- Job: interrupt the light beam of a slotted switch at each end of a vertical axis in a laboratory pipettor.
- Datum: the front one of two M3 threads in the side face of a moving bracket. X runs rearward, Y out of that face, Z up.
- Bracket: the second thread is at X 7. The face is 20 mm high, centred on the threads.
- Switches: fixed, one near each end of travel. Their slot is 5 mm wide, centred on X 16.25. It opens at Y 32 and its floor is at Y 41.5.
- Timing: at the lower end of travel the beam lies at Z -5, at the upper end at Z +5. It must just be broken there.
- No load but its own weight, at up to 30 mm/s. Dry, indoors.
- 300 a year.

The flag has to carry an edge from the bracket's side into a 5 mm slot, 32 mm away, and keep clear of both prongs. A bent angle does that in one piece, laser cut from 1.5 mm 5052 sheet, which takes the 1.5 mm inside radius.

The blade is centred in the slot and leaves 1.75 mm on each side. It reaches to Y 40: 8 mm past the slot's mouth and 1.5 mm short of its floor.

Both legs are 10 mm high, centred on the threads. The lower edge therefore meets the beam at the bottom of the travel and the upper edge at the top, so one flag serves both switches.

The mounting leg is 21 mm long, and its two 3.4 mm holes lie clear of the bend, so the screw heads sit flat.

CAD program (CadQuery, mm):

```python
"""Flag. Breaks the beam of the home and limit switches. Its outside corner lies on the origin, which is the brief's X 17, Y 0, Z 0; y points into the bracket, against the brief's Y."""

import cadquery as cq

CLEARANCE = {3: 3.4, 4: 4.5, 5: 5.5, 6: 6.6}
BRACKET_HALF = 15
FLAG_X, FLAG_H, FLAG_REACH, FLAG_SCREWS_X = (114, 135), 10, 55, (118, 125)
SHEET_T = 1.5
SHEET_R = 1.5


def round_off(body, point, radius):
    return body.edges("|Z").edges(cq.selectors.NearestToPointSelector(point)).fillet(radius)


def angle(leg_x, leg_y, height):
    """A bent sheet: its outside corner on the origin, its legs along x and y either way."""
    i, j = leg_x / abs(leg_x) * SHEET_T, leg_y / abs(leg_y) * SHEET_T
    body = (
        cq.Workplane("XY")
        .workplane(offset=-height / 2)
        .polyline([(0, 0), (leg_x, 0), (leg_x, j), (i, j), (i, leg_y), (0, leg_y)])
        .close()
        .extrude(height)
    )
    body = round_off(body, (i, j, 0), SHEET_R)
    return round_off(body, (0, 0, 0), SHEET_R + SHEET_T)


flag = angle(FLAG_X[0] - FLAG_X[1], BRACKET_HALF - FLAG_REACH, FLAG_H)
screw_holes = (
    cq.Workplane("XZ")
    .pushPoints([(x - FLAG_X[1], 0) for x in FLAG_SCREWS_X])
    .circle(CLEARANCE[3] / 2)
    .extrude(SHEET_T)
)

result = flag.cut(screw_holes)
```
